In a vacuum coater, a thin disc swings over a glowing metal source to stop its vapour, and this hub joins the disc to its arm. The disc is stainless, 76 mm across, 1 mm thick and about 36 g; its upper face lies 3.5 mm below the axis of the arm, a plain 4 mm rod. The user must be able to slide the disc along the arm, level it and lock it again, and take it off to strip the deposit. It swings through 48° at 200° per second and stops against a pin. No air may stay trapped in any hole. One per machine makes 40 a year.

A short round post does the job: 12 mm across and 11.5 mm long, turned from bright 304 bar, the same metal as the disc, so the two weld together cleanly.

A 4.1 mm cross hole lets the rod slide and turn. From the top, an M4 thread runs 8 mm down into that hole, and a set screw in it locks the rod. The thread's drill ends level with the floor of the cross hole, so the weld to the disc meets solid metal. Because thread and cross hole meet, no closed pocket is left to leak air slowly.

The hole's axis is 3.5 mm above the bottom face, which leaves 1.45 mm under the rod. The hub is tumbled, then gold coated and cleaned with the disc.

The part in FreeCAD (millimetres):

```python
"""Shutter hub."""

import math
import FreeCAD as App
import Part
from FreeCAD import Vector

SHUTTER_HUB_D = 12
SHUTTER_HUB_HS = (-3.5, 8)
SHUTTER_HUB_BORE = 4.1
PITCH = {3: 0.5, 4: 0.7, 5: 0.8, 6: 1, 8: 1.25, 10: 1.5, 12: 1.75}
TAP_DRILL = {3: 2.5, 4: 3.3, 5: 4.2, 6: 5, 8: 6.8, 10: 8.5}
DRILL_POINT = 140
TAP_RUN_OUT = 2


def turn(points):
    """A profile (r, z) revolved about z."""
    wire = Part.makePolygon([Vector(u, 0, v) for u, v in points + points[:1]])
    return Part.Face(wire).revolve(Vector(0, 0, 0), Vector(0, 0, 1), 360)


def drilled(d, depth):
    """A blind hole that enters against z and ends in the drill's point."""
    point = d / 2 / math.tan(math.radians(DRILL_POINT / 2))
    return turn([(0, 0), (d / 2, 0), (d / 2, -depth), (0, -depth - point)])


r, (low, top) = SHUTTER_HUB_D / 2, SHUTTER_HUB_HS
hub = turn([(0, low), (r, low), (r, top - 0.5), (r - 0.5, top), (0, top)])
hub = hub.cut(Part.makeCylinder(SHUTTER_HUB_BORE / 2, 2 * (r + 1), Vector(-r - 1, 0, 0), Vector(1, 0, 0)))

# M4 thread from the top down to the cross bore
hub = hub.cut(Part.makeCylinder(4 / 2, top))
hub = hub.cut(drilled(TAP_DRILL[4], top + TAP_RUN_OUT * PITCH[4]).translated(Vector(0, 0, top)))

result = hub
Part.show(result)
```
